An idler gear in a skate's drive needs a fixed pin that stands out from a wall on one side only. Distances run outward from the wall's outer face.

- Wall: S355, 25 mm thick. A gearbox is later bolted flat against its back and covers the pin's place.
- Idler: 30 mm wide, from 1 to 31 mm, with a lined plain bush of 30 mm bore, bevelled 0.8 mm at both ends. It turns at 33 rpm, both ways, and needs a little end play.
- A keeper plate lies across the outer ends of this pin and its twin beside it, and stops the idler there. One M6 screw on each pin's axis holds it.
- Load from both gear meshes: 17 kN rated and 46 kN for 10 s, at the idler's middle.
- Greased, open to dust.

1,200 pins a year.

This is a short cantilever with a bearing surface. I turn it in 16MnCr5, case harden it and grind journal and seat. The hard skin suits the bush, and the core stays tough.

The 29.98 mm journal bends at its shoulder with 46,000 × 15.1 / 2,645 = 263 MPa. The wall is the weaker partner, so the foot grows to 40 mm and is pressed in with 0.06 mm. Over about 22 mm of seat, the edge still sees roughly 440 MPa for those seconds, a local pressure above S355's yield that a test must confirm.

A 43 mm head, sunk in the wall's back, stops the pin from walking outward. The gearbox shuts it in from behind.

The shoulder stands 0.9 mm from the wall and the end at 31.2 mm, which gives the idler 0.3 mm play. A 0.8 mm bevel relieves the journal's root. The M6 thread is 10.5 mm deep.

CAD program (build123d, mm):

```python
"""Idler pin. Is pressed through the wall, and the gearbox shuts its head in. z runs outward, and the wall's outer face lies at z = 161.
Both meshes load it with 46 kN at peak torque: 260 MPa in the pin, and about 440 MPa at the edge of its seat, which is above
the wall's yield and must be confirmed by a test."""

from build123d import *

WALL_T = 25  # the wall that holds the pin
BAY_X = 161
WALL_X = BAY_X - WALL_T
LEAD_IN = 0.5
FACE = 30
GEAR_X = BAY_X + 1
IDLER_PIN_D = 30
PIN_FOOT_D, PIN_HEAD_D, PIN_HEAD_T, PIN_ROOT = 40, 43, 3, 0.8
KEEPER_SCREW, KEEPER_THREAD, KEEPER_DRILL = 6, 10.5, 14
PRESS = 0.03  # interference between ground and bored faces; large and turned seats take two or three times as much
IDLER_FOOT, IDLER_JOURNAL = PIN_FOOT_D + 2 * PRESS, IDLER_PIN_D - 0.02
TAP_DRILL = {6: 5, 8: 6.8, 10: 8.5, 12: 10.2}
ON_BASE = (Align.CENTER, Align.CENTER, Align.MIN)


def outline(corners, plane=Plane.XY):
    """A polygon; a corner's third number is its radius."""
    with BuildSketch() as sketch:
        with BuildLine():
            Polyline(*[corner[:2] for corner in corners], close=True)
        make_face()
        for x, y, radius in [corner for corner in corners if len(corner) == 3]:
            fillet(sketch.vertices().sort_by_distance((x, y, 0))[0], radius)
    return plane * sketch.sketch


def turned(corners):
    """The half section (radius, z) of a turned piece; a corner's third number is its chamfer."""
    points = []
    for before, corner, after in zip(corners[-1:] + corners, corners, corners[1:] + corners):
        at = Vector(*corner[:2])
        sides = [at + (Vector(*other[:2]) - at).normalized() * corner[2] for other in (before, after)] if len(corner) == 3 else [at]
        points += [(point.X, point.Y) for point in sides]
    return outline(points, Plane.XZ)


def drum(d, start, end, at=(0, 0), plane=Plane.XY, mode=Mode.ADD):
    """Adds a cylinder between two heights over a plane."""
    with Locations(plane.location * Pos(*at, min(start, end))):
        Cylinder(d / 2, abs(end - start), align=ON_BASE, mode=mode)


def bore(d, start, end, at=(0, 0), plane=Plane.XY):
    drum(d, start, end, at, plane, Mode.SUBTRACT)


GEAR_END = GEAR_X + FACE
IDLER_SHOULDER, IDLER_PIN_END = GEAR_X - 0.1, GEAR_END + 0.2

head, foot, journal = PIN_HEAD_D / 2, IDLER_FOOT / 2, IDLER_JOURNAL / 2
with BuildPart() as part:
    revolve(turned([(0, WALL_X + 0.2), (head, WALL_X + 0.2, LEAD_IN), (head, WALL_X + PIN_HEAD_T), (foot, WALL_X + PIN_HEAD_T),
                    (foot, IDLER_SHOULDER, LEAD_IN), (journal, IDLER_SHOULDER, PIN_ROOT), (journal, IDLER_PIN_END, LEAD_IN), (0, IDLER_PIN_END)]))
    bore(KEEPER_SCREW, IDLER_PIN_END - KEEPER_THREAD, IDLER_PIN_END)
    bore(TAP_DRILL[KEEPER_SCREW], IDLER_PIN_END - KEEPER_DRILL, IDLER_PIN_END)

result = part.part
```
